Three sprockets sit 77.5 mm apart on the turning shell of a conveyor drum motor and pull a modular plastic belt.

- Shell: 127 mm across. An 8 mm rod is welded along it, its centre 67.5 mm from the axis, with welds up to 3 mm wide on both sides.
- Opposite the rod are two spots, 6 mm across and 1.5 mm deep, 7 mm either side of the sprocket's middle.
- Belt: 25.4 mm pitch. Its pockets take teeth 13 mm wide and 9.5 mm high, 12 mm thick at the foot and 4.5 mm at the tip. Tips stand 2.3 mm outside the pitch circle.
- Speed: 0.9 to 1.2 m/s at 114 rpm, either way.
- Torque: up to 55 N m per sprocket if the belt jams.
- The shell heats the bore to an estimated 99 °C. The line is hosed with water.
- Reach: 105 mm from the axis. Mass: 1.3 kg at most.
- 1,800 a year.

The rod decides the tooth count. Twenty teeth would leave about 2 mm of material over its slot; 22 leave 10 mm. They give a pitch diameter of 25.4 / sin(180°/22) = 178.5 mm and 1.06 m/s at 114 rpm.

PA6-GF30 bears 130 °C, while acetal would be too warm at 99 °C. Steel would weigh about 1.8 kg. The ring is turned and its teeth are milled, with a 2.2 mm root radius for the cutter.

The 8.4 mm slot takes the drive: 55 / 0.0675 = 810 N, or about 8 MPa over 25.4 mm of width and 4 mm of the rod's height. At the bore it flares to about 15 mm to clear the welds.

Two M5 set screws opposite the slot only hold the sprocket in place, so no drive load falls on threads in plastic. They enter through the bottom of a tooth gap, and their tips stay in the shell's spots when the warm ring grows.

The part in CadQuery (millimetres):

```python
"""Sprocket."""

import cadquery as cq

SHELL_D = 127
ROD_D = 8
ROD_SLOT = 8.4
WELD_ROOM = 3
TEETH, TIP_D, ROOT_D, SPROCKET_BORE = 22, 183, 164, 127.4
SPROCKET_W = 25.4
TOOTH_W, TOOTH_BASE, TOOTH_WAIST, TOOTH_TIP = 13, 12, 9.6, 4.5
TOOTH_FILLET = 2.2
SET_SCREW_Z = (-7, 7)


def half_section(*corners):
    """Closed outline to revolve about Z. A corner is (diameter, z)."""
    return cq.Workplane("XZ").polyline([(d / 2, z) for d, z in corners]).close()


def sprocket_outline():
    """The toothed rim, with a gap on +X."""
    root, tip = ROOT_D / 2, TIP_D / 2
    base = cq.Workplane("XY", origin=(0, 0, -SPROCKET_W))
    tooth = (
        base.moveTo(root - 0.5, TOOTH_BASE / 2)
        .threePointArc(((root + tip) / 2, TOOTH_WAIST / 2), (tip + 0.2, TOOTH_TIP / 2))
        .lineTo(tip + 0.2, -TOOTH_TIP / 2)
        .threePointArc(((root + tip) / 2, -TOOTH_WAIST / 2), (root - 0.5, -TOOTH_BASE / 2))
        .close()
        .extrude(2 * SPROCKET_W)
        .val()
    )
    teeth = (
        cq.Workplane("XY")
        .polarArray(0, 180 / TEETH, 360, TEETH)
        .eachpoint(lambda loc: tooth.moved(loc))
    )
    return (
        base.circle(root)
        .extrude(2 * SPROCKET_W)
        .union(teeth)
        .edges("|Z")
        .filter(lambda e: e.Center().Length < root + 0.1 and abs(e.Center().y) > 1)
        .fillet(TOOTH_FILLET)
    )


side, flank = SPROCKET_W / 2, TOOTH_W / 2
outermost = cq.selectors.RadiusNthSelector(-1)
sprocket = (
    half_section(
        (SPROCKET_BORE, 2 - side), (SPROCKET_BORE + 10, -side), (ROOT_D, -side), (ROOT_D, -flank),
        (TIP_D, -flank), (TIP_D, flank), (ROOT_D, flank), (ROOT_D, side),
        (SPROCKET_BORE + 10, side), (SPROCKET_BORE, side - 2))
    .revolve(360, (0, 0, 0), (0, 1, 0))
    .faces("<Z or >Z").edges(outermost).fillet(1)
    .edges("%CIRCLE").edges(outermost).fillet(1.5)
    .intersect(sprocket_outline())
)

# slot for the drive rod, flared over its welds
at_rod = cq.Workplane("XY", origin=(-SHELL_D / 2, 0, 0))
slot = at_rod.slot2D(ROD_D + ROD_SLOT, ROD_SLOT).extrude(side, both=True)
flare = (
    at_rod.polyline([
        (WELD_ROOM, -ROD_SLOT / 2 - 2 * WELD_ROOM),
        (WELD_ROOM, ROD_SLOT / 2 + 2 * WELD_ROOM),
        (-WELD_ROOM, ROD_SLOT / 2),
        (-WELD_ROOM, -ROD_SLOT / 2),
    ])
    .close()
    .extrude(side, both=True)
)
set_screws = (
    cq.Workplane("YZ")
    .pushPoints([(0, z) for z in SET_SCREW_Z])
    .circle(5 / 2)  # M5
    .extrude(TIP_D / 2)
)

result = sprocket.cut(slot.union(flare)).cut(set_screws)
```
